A track sprocket is a stack of three polyethylene plates, 15, 25 and 15 mm thick. It is held between a steel hub flange and a steel ring by six M8 screws on a 90 mm circle. Polyethylene creeps under a screw's clamp and wears if a thread drives it. A piece round each screw must prevent both.

- Plate holes: 13.9 mm, in line through all three.
- Torque: 141 Nm at peak, shared by the six, in both directions. The 25 mm middle plate carries the teeth and takes most of it.
- Flange and ring are flat on both faces of the stack.
- Water and mud get in.
- 720 pieces a year.

Each position passes 141 / (6 × 0.045) = 522 N. If the toothed plate takes it alone, the pressure on a 14 mm sleeve is 522 / (14 × 25) = 1.5 MPa, which is low for polyethylene.

The sleeve is 55 mm long, the same as the stack. The screw therefore clamps steel on steel, and its tension does not fade as the plastic creeps. The plates are held in place but not crushed.

Outside it measures 14 mm, a 0.1 mm press in the plates, so there is no play to hammer out when the drive reverses. The 9 mm bore clears the M8 screw. A 0.5 mm outside chamfer at both ends lets it enter from either side. That leaves 69 mm² of end face, which takes about 16 kN before S235 yields, so the screws must be tightened to less than that.

Precision tube already has the right diameters, so it only needs facing, chamfering and parting. Zinc plating keeps rust off.

The part in FreeCAD (millimetres):

```python
"""Sprocket sleeve."""

import FreeCAD as App
import Part
from FreeCAD import Vector

CLEAR = {3: 3.4, 4: 4.5, 5: 5.5, 6: 6.6, 8: 9, 10: 11, 12: 12.5}  # clearance hole of each thread
track_x = 298
groove_w = 25
teeth_t = groove_w
disc_t = 15
sprocket_in, sprocket_out = track_x - teeth_t / 2 - disc_t, track_x + teeth_t / 2 + disc_t
sleeve_d = 14

length = sprocket_out - sprocket_in
sleeve = Part.makeCylinder(sleeve_d / 2, length)
rims = [e for e in sleeve.Edges if isinstance(e.Curve, Part.Circle)]
sleeve = sleeve.makeChamfer(0.5, rims)
sleeve = sleeve.cut(Part.makeCylinder(CLEAR[8] / 2, length + 2, Vector(0, 0, -1)))

result = sleeve
Part.show(result)
```
